The left side of a rolling CNC machine rests on two small wheels. This bracket carries the front one, ahead of an upright side plate of 12 mm MDF.

Take the plate's lower front corner, on its inner face, as datum.

- Wheel: a 608 bearing (8 x 22 x 7) on an M8 x 40 bolt with lock nut. Its axis lies 31 in front of the datum and 8 above it, square to the plate; its middle is 8 inward of the inner face.
- It rolls on a flat strip 3 below the plate's lower edge. Nothing else may touch the strip.
- The plate has two 5.5 holes, 15 and 20 behind its front edge, at heights 39 and 15. Its front edge is straight up to height 37.
- On the inner face, up to 28 behind the front edge is free.
- Wheel load: 50 N upward, in wood dust.
- Only the bearing's outer ring may turn.

Quantity: 1,000 a year.

The wheel overhangs the plate, so the bracket must resist tipping as well as weight. It is a PLA print, made upright, with a flange 8 thick on the plate's inner face and a body that butts against the plate's front edge.

The load acts 48.5 in front of the screws' middle. With the screws 24.5 apart, that moment puts 50 x 48.5 / 24.5 = 99 N on each: 97 level and 20 upright. Half the load itself adds 25 upright, so the upper screw bears √(97² + 45²) = 107 N, or 107 / (5 x 8) = 2.7 MPa on the plastic, before the butting face helps.

The body holds the axle on both sides of the wheel, with 11 of plastic under the bolt's head and under its nut, so the bolt isn't a cantilever. Small bosses meet only the inner ring, and the pocket is 24 across, which leaves the outer ring free. The nut sits in a hexagon in the outer cheek and needs no spanner. The underside is level with the plate's edge, 3 clear of the strip, and the wheel shows through the nose.

CAD program (build123d, mm):

```python
"""Front wheel bracket."""

from build123d import *

LEFT = Vector(-1, 0, 0)
UP = Vector(0, 0, 1)
ADD, CUT = Mode.ADD, Mode.SUBTRACT
BOTH = (1, -1)
M5_HOLE = 5.5
M8_HOLE = 8.4
M8_NUT_FLATS = 13
POCKET_PLAY = 0.3
BEARING_D = 22
BEARING_W = 7
AXLE_GRIP, HEAD_ROOM = 30, 20
STRIP_T = 16
PLATE_T = 12
PLATE_FRONT = -198
PLATE_BOTTOM = 19
PLATE_TOP = 207
FLANGE_T = 8
FLANGE_SCREWS = ((-183, 58), (-178, 34))
FLANGE_OUTLINE = [(PLATE_FRONT, PLATE_BOTTOM), (-171, PLATE_BOTTOM), (-171, 70), (-178, 78), (-185, 78), (PLATE_FRONT, 56)]
ROLLER_HEEL = -190
WHEEL_X, WHEEL_Y, WHEEL_CHEEK, WHEEL_NOSE = -8, -229, 16, -239


def seat(at, out=UP, across=None):
    """A frame on a face: z points out of the work, x along a nut's corners."""
    return Plane(origin=at, x_dir=across, z_dir=out)


def block(x, y, z, mode=ADD, on=Plane.XY):
    with Locations(on.location * Pos(min(x), min(y), min(z))):
        Box(max(x) - min(x), max(y) - min(y), max(z) - min(z), align=Align.MIN, mode=mode)


def rods(frames, d, z, mode=ADD):
    with Locations(*[f.offset(sum(z) / 2) for f in frames]):
        Cylinder(d / 2, max(z) - min(z), mode=mode)


def holes(frames, d, z):
    rods(frames, d, z, CUT)


def prism(on, points, span, mode=ADD, radius=0):
    with BuildSketch(on.offset(min(span))) as outline:
        Polygon(*points, align=None)
        if radius:
            fillet(outline.vertices(), radius)
    extrude(outline.sketch, max(span) - min(span), dir=on.z_dir, mode=mode)


def hexagons(frames, flats, z, mode=ADD):
    for frame in frames:
        with BuildSketch(frame.offset(min(z))) as outline:
            RegularPolygon(flats / 2, 6, major_radius=False)
        extrude(outline.sketch, max(z) - min(z), dir=frame.z_dir, mode=mode)


def axle_seats(frames, pocket=70):
    """Room for a 608 bearing on an M8 bolt; bosses meet the inner ring only."""
    near, far = -(AXLE_GRIP - BEARING_W) / 2, -(AXLE_GRIP + BEARING_W) / 2
    room = BEARING_D + 2
    holes(frames, room, (near + 0.5, far - 0.5))
    for frame in frames:
        block((0, -14), (-room / 2, room / 2), (near + 0.5, far - 0.5), CUT, frame)
    rods(frames, 11.6, (near + POCKET_PLAY / 2, near + 0.5))
    rods(frames, 11.6, (far - POCKET_PLAY / 2, far - 0.5))
    holes(frames, M8_HOLE, (0, -AXLE_GRIP))
    holes(frames, HEAD_ROOM, (0, 30))
    hexagons(frames, M8_NUT_FLATS + POCKET_PLAY, (-AXLE_GRIP, -AXLE_GRIP - pocket), CUT)


def from_inside(points, x=0):
    return [seat((x, y, z), LEFT, UP) for y, z in points]


FLANGE_SEATS = from_inside(FLANGE_SCREWS, -FLANGE_T)
WHEEL_SEAT = seat((WHEEL_X - AXLE_GRIP / 2, WHEEL_Y, STRIP_T + BEARING_D / 2), LEFT, UP)


def plate_flange():
    """Lays the bracket against the plate's inner face and its front edge."""
    block((0, 30), (PLATE_FRONT, 0), (0, PLATE_TOP), CUT)
    prism(Plane.YZ, FLANGE_OUTLINE, (0, -FLANGE_T))
    holes(FLANGE_SEATS, M5_HOLE, (0, -FLANGE_T))


def make_wheel_bracket():
    """Carries one bearing as a wheel, with the axle's nut sunk in its cheek.
    Drawn with x outward from the plate's inner face, y backward and z up, and mirrored at the end for the left side; the brief's datum is at (0, -198, 19)."""
    with BuildPart() as bracket:
        prism(Plane.YZ, [(WHEEL_Y - 5, PLATE_BOTTOM), (ROLLER_HEEL, PLATE_BOTTOM), (ROLLER_HEEL, 70), (PLATE_FRONT, 64), (WHEEL_Y - 5, 37), (WHEEL_NOSE, 31), (WHEEL_NOSE, 23)], (WHEEL_X - AXLE_GRIP / 2, WHEEL_CHEEK))
        prism(Plane.XY, [(WHEEL_CHEEK, WHEEL_Y + 10), (WHEEL_CHEEK, PLATE_FRONT), (PLATE_T, PLATE_FRONT)], (0, 80), CUT)
        prism(Plane.XY, [(WHEEL_X - AXLE_GRIP / 2, WHEEL_Y + 12), (-FLANGE_T - 3, ROLLER_HEEL), (WHEEL_X - AXLE_GRIP / 2, ROLLER_HEEL)], (0, 80), CUT)
        plate_flange()
        axle_seats([WHEEL_SEAT], 10)
        block((6.5, BEARING_D), (-BEARING_D, 2), [s * (BEARING_W + 1) / 2 - AXLE_GRIP / 2 for s in BOTH], CUT, WHEEL_SEAT)  # the wheel shows through the nose
        block((0, -BEARING_D), (-2.5, 2.5), (-AXLE_GRIP, -AXLE_GRIP - 10), CUT, WHEEL_SEAT)
    return bracket.part


part = make_wheel_bracket()
about = Plane.YZ

with BuildPart() as other:
    add(part)
    mirror(about=about, mode=Mode.REPLACE)

result = other.part
```
